The lower part of a cabinet's back needs a cover that one person can take off from behind to reach the pipework.

Take x from the centreline and z from the floor. The cover closes z = 150 to 823, where an upper panel begins, and the full 900 mm width, hiding the rear edges of the side panels. It is screwed to two 38.1 mm square posts that span x = 400 to 438 on each side. Each post has M5 rivet nuts at x = 419, z = 200 and 770, and these may be a millimetre out. Their heads stand 1 mm proud of the post, level with the side panels' rear edges. Between the posts, 25 mm of depth is free along the cover's top and bottom edges, and 10 mm elsewhere. No air passes here. Indoors, 600 a year.

One sheet of 1.52 mm steel covers the whole width, 900 x 671, and stops 2 mm short of the upper panel so that either comes off alone. The side edges stay flat because they lie on the rivet nuts' heads, 1 mm off the posts, and over the side panels' edges.

A flat sheet this wide would drum and bow, so the top and bottom edges fold in 18 mm. These flanges end at x = ±398, 2 mm short of the posts, and drop in between them. Past their ends the sheet is only 665 mm high, 3 mm less at top and at bottom, where the posts and side panels stand behind it.

Four M5 screws hold it. Their holes are 7.5 mm, which allows 1.25 mm of error each way and is still covered by a flanged head. The panel is laser-cut, bent twice and powder coated; nothing about it needs a tool of its own.

The part in CadQuery (millimetres):

```python
"""Lower rear panel. The origin is the middle of its outer face, 485.5 mm above the floor; +y points into the cabinet."""

import cadquery as cq

SIDES = (-1, 1)  # left, right
SKIN = 1.52
TUBE = 38.1
PLAY = {4: 6.5, 5: 7.5, 6: 9, 10: 13}  # screw holes by thread size, wide enough under flanged heads to take up the scatter of the welded posts
WIDTH = 900
Z_BASE = 150
Z_SPLIT = 823
X_IN = 400
X_POST = X_IN + TUBE / 2
REAR_SCREW_Z = (200, 770, 880, 1420, 1960)
REAR_SCREWS = [(s * X_POST, z) for s in SIDES for z in REAR_SCREW_Z]

z0 = Z_BASE
z1 = Z_SPLIT - 2
screws = REAR_SCREWS
d = PLAY[5]

h = z1 - z0
depth = 18
flange_length = 2 * (abs(screws[0][0]) - 21)
centered = (True, False, True)

# Channel with the bottom and top flanges; inside radii are SKIN
inside = (
    cq.Workplane("XY")
    .box(flange_length, depth, h - 2 * SKIN, centered=centered)
    .edges("|X and <Y")
    .fillet(SKIN)
    .translate((0, SKIN, 0))
)
channel = (
    cq.Workplane("XY")
    .box(flange_length, depth, h, centered=centered)
    .edges("|X and <Y")
    .fillet(2 * SKIN)
    .cut(inside)
)

# The face runs past the ends of the flanges
face = cq.Workplane("XY").box(WIDTH, SKIN, h - 4 * SKIN, centered=centered)

holes = (
    cq.Workplane("XZ")
    .pushPoints([(x, z - z0 - h / 2) for x, z in screws if z0 < z < z1])
    .circle(d / 2)
    .extrude(-SKIN)
)

result = face.union(channel).cut(holes)
```
